An emergency stop button on a robot's flank mustn't stick out, because the robot drives close past rack legs. Design the recess that holds it behind a 2 mm steel wall with a round 53 mm opening. The button is a standard 22 mm type: its head is 30 mm across and its top stands 39 mm above the surface it's mounted on, its collar is 29.5 mm across, and it clamps on a panel up to 5 mm thick with a 29 mm ring nut from behind. A hand has to reach round the head to twist it free, and people will hit it hard. There's one on each side of the robot, 800 a year in all.

The button's own height sets the depth. With the floor 39 mm behind the wall's outer face, the head ends flush with it and nothing protrudes.

The bore matches the wall's 53 mm opening, which leaves 11.5 mm round the head for fingertips. Near the bottom it tapers to a flat 40 mm floor, still wide enough for the 29.5 mm collar. The floor is 2 mm thick, within the button's clamping range, and has a 22.3 mm hole.

It's turned from S235 bar, 57 mm across and 39 mm long. At 800 a year a lathe needs no drawing die, and it gives the taper and a square floor in one piece. The 2 mm side wall matches the sheet it's welded to, and both are powder coated together, in black. Black alone would miss the yellow background which ISO 13850 asks for behind a red emergency stop. So before the button goes in, the bore, the taper and the front of the floor are painted yellow, with the 22.3 mm hole plugged and the wall's outer face masked. The black is roughened there first, so that the yellow holds. That's one more painting step on each of the 800.

The part in CadQuery (millimetres):

```python
"""Stop cup."""

import cadquery as cq

SKIRT_T = 2
CUP_D = 53
CUP_FLOOR_D = 40
CUP_DEPTH = 39
PANEL_HOLE = 22.3

CUP_PROFILE = [(PANEL_HOLE / 2, -CUP_DEPTH - 2), (CUP_D / 2 + 2, -CUP_DEPTH - 2), (CUP_D / 2 + 2, -SKIRT_T), (CUP_D / 2, -SKIRT_T),
               (CUP_D / 2, (CUP_D - CUP_FLOOR_D) / 2 - CUP_DEPTH), (CUP_FLOOR_D / 2, -CUP_DEPTH), (PANEL_HOLE / 2, -CUP_DEPTH)]

# bore, taper and front of the floor are painted yellow, over the black powder coat
cup = cq.Workplane("XZ").polyline(CUP_PROFILE).close().revolve(360, (0, 0, 0), (0, 1, 0))

result = cup
```
